- Closes the rear of a spray gun's 17 mm air cylinder, seats the return spring and stops the piston.
- Datum: joint face with the 25 mm square body, z rearward; x, y from the cylinder axis.
- Piston: rear face at z −2.2 at rest; it must stop after 1 mm. Air behind it has to escape.
- Spring: 12.3 mm outside, front end at z −4.8, 10.3 mm long at rest; 80 N, rising to 94 N.
- Paint fitting: M6 stem passes at (−8.7, 8.7); its hexagon lands at z 6.5 and brings hose bending.
- Air fitting: M5, 3 mm stem, 4.5 × 1 O-ring, at (8.7, −8.7); air continues into a 2.5 mm hole in the body, sealed by an O-ring there.
- Screws: two countersunk M3 × 12 at (8, 8) and (−8, −8).
- Air at 8 bar, with paint pushing on the needle, drives the piston back with up to 178 + 38 = 216 N. Yearly need: 1,000.

The cover is stainless 303, turned, milled, drilled, tapped and passivated. Spigot and spring pocket are cut in one chucking, so they share an axis.

The spigot is 16.95 mm across, to centre in the 17 mm cylinder, and 1.2 mm long, which puts its end 1 mm behind the resting piston. Its ring-shaped end is the stop.

The spring needs its seat at z 5.5, so the 12.7 mm pocket leaves a 1 mm floor in the 6.5 mm plate. The coil bears close to the pocket's wall, where that floor is stiffest. A 1.5 mm hole in the middle lets the spring room breathe.

The air thread is 4.2 mm deep for the 3 mm stem; a 2.5 mm hole carries on to the body. At 216 N each screw takes 108 N, about 21 MPa in an M3. The 6.3 mm hole for the paint stem leaves only 0.65 mm to the outside, but holds no pressure.

CAD program (OpenSCAD, mm):

```openscad
// Cover.

$fn = 96;
eps = 0.01;

BREAK = 0.3;  // lead-in chamfer
MOUTH = 0.2;  // countersink over a thread's diameter
SIDE = 25;
CORNER = 1.7;
EDGE = 0.4;
BODY_L = 21;
COVER_L = 6.5;
PORT_OFF = 8.7;
FLUID_AT = [-PORT_OFF, PORT_OFF];
AIR_AT = [PORT_OFF, -PORT_OFF];
SPIGOT_D = 16.95;
COVER_FLOOR = 1;
VENT_D = 1.5;
STEM_CLEAR = 6.3;
SCREW_HEAD = 6.72;
SCREW_AT = [[8, 8], [-8, -8]];
SCREW_CLEAR = 3.4;
CYLINDER_Z = 14.7;
PASSAGE = 2.5;
STROKE = 1;
PISTON_L = 3.6;
PISTON_GAP = 0.5;
SPRING_ROOM = 12.7;
AIR_D = 5;
AIR_P = 0.8;
AIR_TAP = 4.2;
AIR_PORT_L = 5.4;
PISTON_Z = CYLINDER_Z + PISTON_GAP;
SPIGOT_L = BODY_L - PISTON_Z - PISTON_L - STROKE;

// Half a section, from [diameter, z] points, turned about the Z axis.
module section(points) {
    rotate_extrude()
        polygon([for (p = points) [p[0] / 2, p[1]]]);
}

// A blind tapped hole with a countersunk mouth, down from the origin.
module tapped(d, pitch, thread, depth, mouth) {
    core = d - pitch;
    section([
        [0, eps], [mouth, eps], [mouth, 0], [d, (d - mouth) / 2], [d, -thread],
        [core, -thread], [core, -depth], [0, -depth]
    ]);
}

// A hole through the whole cover, down from the origin.
module hole(d) {
    length = COVER_L + SPIGOT_L;
    translate([0, 0, -length - eps])
        cylinder(h = length + 2 * eps, d = d);
}

// A through hole with a 90 degree countersink, down from the origin.
module csk_hole(d, head) {
    hole(d);
    translate([0, 0, -head / 2])
        cylinder(h = head / 2 + eps, r1 = 0, r2 = head / 2 + eps);
}

// The square outline with its corners chamfered.
module outline() {
    a = SIDE / 2;
    b = a - CORNER;
    polygon([
        [a, -b], [a, b], [b, a], [-b, a],
        [-a, b], [-a, -b], [-b, -a], [b, -a]
    ]);
}

// The square block with all its edges chamfered.
module block(length) {
    hull() {
        linear_extrude(length)
            offset(delta = -EDGE) outline();
        translate([0, 0, EDGE])
            linear_extrude(length - 2 * EDGE) outline();
    }
}

module spigot() {
    section([
        [0, -SPIGOT_L], [SPIGOT_D - 2 * BREAK, -SPIGOT_L],
        [SPIGOT_D, BREAK - SPIGOT_L], [SPIGOT_D, eps], [0, eps]
    ]);
}

module spring_room() {
    translate([0, 0, -COVER_L - COVER_FLOOR])
        cylinder(h = 2 * COVER_L, d = SPRING_ROOM);
}

module air_port() {
    tapped(AIR_D, AIR_P, AIR_TAP, AIR_PORT_L, AIR_D + MOUTH);
}

module cover() {
    difference() {
        union() {
            block(COVER_L);
            spigot();
        }
        spring_room();
        translate([0, 0, COVER_L]) {
            hole(VENT_D);
            translate(FLUID_AT) hole(STEM_CLEAR);
            translate(AIR_AT) {
                hole(PASSAGE);
                air_port();
            }
            for (at = SCREW_AT)
                translate(at) csk_hole(SCREW_CLEAR, SCREW_HEAD);
        }
    }
}

cover();
```
